- Carries a mandolin's fretboard where it runs on over the body; 3,000 a year.
- Datum: the body's front edge, on the top's outer face; x toward the bridge.
- The top is flat to x = 49 mm. A neck opening in it, up to 31 mm wide, reaches x = 20 and must be covered.
- The fretboard's underside is 7 mm up at x = 0 and rises 5.5° toward the bridge.
- The fretboard is 39.7 mm wide at x = 0 and widens 1.4° a side.
- A truss rod runs on the centreline, its axis 6 mm below the fretboard's underside: 5 mm thick, with a 7 mm barrel starting 45.4 mm along the fretboard. It must turn freely.
- Load: fingers on the frets, about 20 N. Repairers take the piece off with heat.

The space is a wedge, so the piece is one: 7 mm high at the neck and 11.3 mm at the far end. Its edges follow the fretboard's taper, so the two look like one block. I rout it from maple.

The rod decides the length. Its barrel is 7 mm thick and begins 45.4 mm along, so the wedge stops at 45 mm and only the thin shank has to pass through. That is still on the flat part of the top and well past the neck opening, with about 5 mm of gluing land on each side at the opening's widest.

For the shank I cut a groove from below, 6.5 mm wide, which leaves 0.75 mm a side. Its roof is 3 mm thick, and 0.5 mm above the shank. An open groove is simpler than a long bored hole, and the piece drops over a rod that is already in place. The roof keeps the upper face whole for gluing the fretboard.

The model, in FreeCAD:

```python
"""Fretboard support. A wedge on the top.

The origin is below the bridge, level with the back's rim; x runs toward the head and z up.
The brief's datum is at x = 161.9, z = 47.6 here, and its x runs the other way.
"""

from math import cos, radians, sin, tan

import FreeCAD as App
import Part
from FreeCAD import Vector

BOUT, DEPTH, TAIL_X = 128.6, 47.6, -139.5  # half the width, depth at the rim, bridge to tail
TAIL_RUN = [(16.3, 0), (50, 12)]  # flat under the tailpiece
BOUT_RUN = [(BOUT, 78), (121, 47), (60.5, 0)]
NECK_RUN = [(12, 0), (50, -47)]
RIM = TAIL_RUN + BOUT_RUN + NECK_RUN
SCALE = 355.6
SET_BACK = 2.5
NUT_W = 30.2
TAPER = 1.4
PITCH, OVERSTAND = 5.5, 7  # neck's angle, and its height over the top at the joint
BOARD_T = 5
FRET_H = 0.8
SUPPORT_L, TUNNEL_W, TUNNEL_ROOF = 45, 6.5, 3  # the rod's shank passes through the support
SADDLE_ACTION = 2.8


def course_end_x(x, heading, steps):
    """Where lines and bends, one after the other, end along X."""
    for size, turn in steps:
        if turn:
            bend = sin(radians(heading)) - sin(radians(heading - turn))
            x += size * bend * turn / abs(turn)
            heading -= turn
        else:
            x += size * cos(radians(heading))
    return x


def board_half(x):
    return NUT_W / 2 - x * tan(radians(TAPER))


NOSE_X = course_end_x(TAIL_X, 90, RIM)
NUT_X = (SCALE + SET_BACK) * cos(radians(PITCH)) - (BOARD_T + FRET_H + SADDLE_ACTION) * sin(radians(PITCH))
JOINT_X = (NOSE_X - NUT_X) / cos(radians(PITCH))


def on_neck(shape):
    tilted = shape.rotated(Vector(0, 0, 0), Vector(0, 1, 0), PITCH)
    return tilted.translated(Vector(NOSE_X, 0, DEPTH + OVERSTAND))


above_neck = on_neck(Part.makeBox(
    3 * SUPPORT_L, 2 * SUPPORT_L, 2 * OVERSTAND,
    Vector(-1.5 * SUPPORT_L, -SUPPORT_L, 0),
))
tunnel = on_neck(Part.makeBox(
    3 * SUPPORT_L, TUNNEL_W, 2 * OVERSTAND,
    Vector(-1.5 * SUPPORT_L, -TUNNEL_W / 2, -TUNNEL_ROOF - 2 * OVERSTAND),
))

corners = [
    Vector(NOSE_X - x, side * board_half(JOINT_X - x), DEPTH)
    for x, side in ((0, -1), (0, 1), (SUPPORT_L, 1), (SUPPORT_L, -1))
]
outline = Part.Face(Part.makePolygon(corners + corners[:1]))
support = outline.extrude(Vector(0, 0, 2 * OVERSTAND)).cut(above_neck).cut(tunnel)

result = support
Part.show(result)
```
